Water jets must not get past a cable receptacle screwed to a plastic motor cover. Between the cover's flat face and the receptacle's flange there is a gap of 0.8 mm, set by two round stops 4 mm across. The stops stand 6.5 mm to either side of the centre along the longer side, round 2.2 mm tapping screws in blind holes. In the centre a window of 6 x 4.4 mm, its short side along the line of the stops, lets the receptacle's tail, 5.5 x 3.9 mm, into the housing and is what has to be sealed. The flange is 17.9 x 18.9 mm, but a cap's bead slips under its edge and needs everything outside 17 x 18 mm. 100,000 motors a year take one each.

Flat faces and a fixed gap call for a flat gasket. I cut it from 1 mm nitrile sheet with a steel-rule die; the stops then end the squeeze at 0.8 mm, or 20%, however hard the screws are tightened. But the screws must first bring the flange down to them. For a gasket that fills the flange almost to the cap's bead, with some 210 mm² of rubber, that takes over 1,000 N at 60 Shore, more than two 2.2 mm screws in plastic can be relied on to give. So I make it a narrow ring round the window: its 60 mm² needs about 200 N, or 100 N a screw.

The outline is 12 x 7.6 mm. One of 16.3 x 17.3 mm would stay 0.35 mm inside the bead all round only until it is squeezed. Rubber keeps its volume: the 5.15 mm beside the window would grow by a quarter, or 1.3 mm. That is about 0.6 mm at each edge, and so some 0.3 mm into the bead's room. The ring has 3 mm there, which grow by 0.75 mm, and it starts 2.5 mm inside the bead. Even if it lies 0.25 mm off centre and all of the growth goes outward, 1.5 mm remains. The window matches the cover's, 6 x 4.4 mm.

The ring ends 0.7 mm short of the stops, and so needs no holes or slots for them. That puts the screws outside the sealed area, which is harmless because their holes are blind. Toward the stops 1.6 mm of rubber remains, the narrowest part of the seal. The receptacle's tail keeps the ring in place to 0.25 mm; toward the stops it spreads another 0.2 mm, so no rubber gets under them.

The part in FreeCAD (millimetres):

```python
"""Receptacle gasket."""

import FreeCAD as App
import Part
from FreeCAD import Vector

TAIL_WINDOW = (6, 4.4)
GASKET = (12, 7.6, 2.6)  # clear of the stops and of the cap's bead, also when it is squeezed
GASKET_T = 1


def rounded_block(length, width, radius):
    """A block of the gasket's thickness, centred on Z, with rounded upright edges."""
    block = Part.makeBox(length, width, GASKET_T, Vector(-length / 2, -width / 2, 0))
    uprights = [e for e in block.Edges if e.BoundBox.ZLength > GASKET_T / 2]
    return block.makeFillet(radius, uprights)


gasket = rounded_block(*GASKET).cut(rounded_block(*TAIL_WINDOW, 1))

result = gasket
Part.show(result)
```
